This conductor spreads one phase of a 400 V capacitor bank from a cable lug to six devices. From the lug's M6 axis, in mm: the lug is bolted on from above, with no reach for a spanner below. Device mouths, 9 wide, lie at x = 73.6, 127, 180.4, 198.2, 298.2 and 398.2. They open upward, 39.5 below the conductor's underside, and clamp 11.5 of a flat contact whose back lies 12 in front of the axis. Insulating supports, 10 thick, at x = -25, 82.5, 207.1, 307.1 and 407.1 have slots 2.2 high, from 22 to 42 in front. Two other phases run 12 and 24 below, in the same slots' depth; bare metal keeps 5.5 apart. It carries 75 A in all and at most 18.8 A a device; a 6 kA fault pushes it up or down with 1.1 kN/m. Room: x = -40 to 450. Sheltered; 200 a year.

One comb of copper sheet replaces six wires and their joints. It is laser-cut, its pins are bent down in one stroke, and it is tinned for its clamped contacts.

The 2 mm sheet fits the 2.2 mm slots, and a 20 mm width fills their depth. The main strip carries 75 / 40 = 1.9 A/mm². A 5 × 2 mm pin carries 18.8 A at the same density.

The pins drop 51 mm below the underside, which puts 11.5 mm in each mouth. They pass 8 mm behind the other phases' edges.

An 18 mm tab runs back to the lug. Its 8.7 mm hole takes a pressed-in M6 nut, so the bolt is worked from above alone.

The strip starts 3 mm beyond the first support, which keeps its 3 mm corner radius out of the slot. The widest support pitch, 125 mm, puts about 0.14 kN on a support in a fault.

The part in FreeCAD (millimetres):

```python
"""Busbar L1. A comb: its pins enter the step breakers, one fuse holder and the arrester; the flat tab takes the lug

The lug's M6 axis stands at x = -182, y = 42; y runs to the back, and z = 0 is the strip's underside.
"""

import math

import FreeCAD as App
import Part
from FreeCAD import Vector

PLATE = 2
CLINCH_HOLE = {4: 5.4, 5: 6.4, 6: 8.7}
UPRIGHT_Y = 350
PLATE_Y = UPRIGHT_Y - PLATE
NOTCH_X = -156
RAIL_H = 7.5
FOOT_H = 5.5
DEVICE_Y = PLATE_Y - RAIL_H + FOOT_H  # the back of a rail device
STEPS, STEP_PITCH = 4, 100
CONTACTOR_X = [-66 + k * STEP_PITCH for k in range(STEPS)]
UPPER_ROW = 582
POLE = 17.8
MODULE_H = 85
MOUTH_H = 8
MODULE_MOUTH = 34
BREAKER_X = [CONTACTOR_X[1] - 4 * POLE, *CONTACTOR_X[1:]]
FUSE_X = [x + 2 * POLE for x in BREAKER_X[:3]]
ARRESTER_X = BREAKER_X[0] - 3.5 * POLE  # at the fed end of the bars
BAR_W, BAR_T, PIN_W = 20, 2, 5
BAR_Z = (664, 652, 640)  # undersides of L1, L2, L3
FEED_W, FEED_Y, FEED_PITCH = 18, 328, 26
FEED_X = [NOTCH_X + k * FEED_PITCH for k in (-1, 0, 1)]
PIN_Y = DEVICE_Y - MODULE_MOUTH + MOUTH_H / 2
PIN_TIP = UPPER_ROW + MODULE_H / 2 - 11.5
BAR_Y = PIN_Y - 10 - BAR_W  # front edge
SUPPORT_X = [-207, ARRESTER_X, *[x - POLE / 2 for x in BREAKER_X[1:]]]  # the lugs lie between the first two; 6 kA puts 1.1 kN a metre on a bar
SUPPORT_T = 10
BAR_R = 3
BAR_START, BAR_END = SUPPORT_X[0] - SUPPORT_T / 2 - BAR_R, BREAKER_X[-1] + POLE + PIN_W / 2

phase = 0

pins = sorted([x + (phase - 1) * POLE for x in (*BREAKER_X, ARRESTER_X + POLE / 2)] + [FUSE_X[phase]])

# flat bar with the feed tab; the back corner at the far end stays sharp, as L3 has its last pin there
bar = Part.makeBox(BAR_END - BAR_START, BAR_W, BAR_T, Vector(BAR_START, 0, 0))
tab = Part.makeBox(FEED_W, FEED_Y - BAR_Y + FEED_W / 2, BAR_T, Vector(FEED_X[phase] - FEED_W / 2, 0, 0))
bar = bar.fuse(tab).removeSplitter()
sharp = Vector(BAR_END, BAR_W, BAR_T / 2)
corners = [e for e in bar.Edges
           if e.BoundBox.ZLength > BAR_T / 2 and e.CenterOfMass.distanceToPoint(sharp) > 0.01]
bar = bar.makeFillet(BAR_R, corners)
bar = bar.cut(Part.makeCylinder(CLINCH_HOLE[6] / 2, BAR_T, Vector(FEED_X[phase], FEED_Y - BAR_Y, 0)))

# section of a pin, folded down from the bar; inside bend radius BAR_T
y = PIN_Y - BAR_T - BAR_Y
tip = PIN_TIP - BAR_Z[phase]
bend_y, bend_z = y - BAR_T, -BAR_T
c = math.sqrt(0.5)
p1 = Vector(0, BAR_W, 0)
p2 = Vector(0, bend_y, 0)
inner = Vector(0, bend_y + BAR_T * c, bend_z + BAR_T * c)
p3 = Vector(0, y, bend_z)
p4 = Vector(0, y, tip)
p5 = Vector(0, y + BAR_T, tip)
p6 = Vector(0, y + BAR_T, bend_z)
outer = Vector(0, bend_y + 2 * BAR_T * c, bend_z + 2 * BAR_T * c)
p7 = Vector(0, bend_y, BAR_T)
p8 = Vector(0, BAR_W, BAR_T)
section = Part.Face(Part.Wire([
    Part.LineSegment(p1, p2).toShape(),
    Part.Arc(p2, inner, p3).toShape(),
    Part.LineSegment(p3, p4).toShape(),
    Part.LineSegment(p4, p5).toShape(),
    Part.LineSegment(p5, p6).toShape(),
    Part.Arc(p6, outer, p7).toShape(),
    Part.LineSegment(p7, p8).toShape(),
    Part.LineSegment(p8, p1).toShape(),
]))
pin = section.extrude(Vector(PIN_W, 0, 0))

result = bar.fuse([pin.translated(Vector(x - PIN_W / 2, 0, 0)) for x in pins]).removeSplitter()
Part.show(result)
```
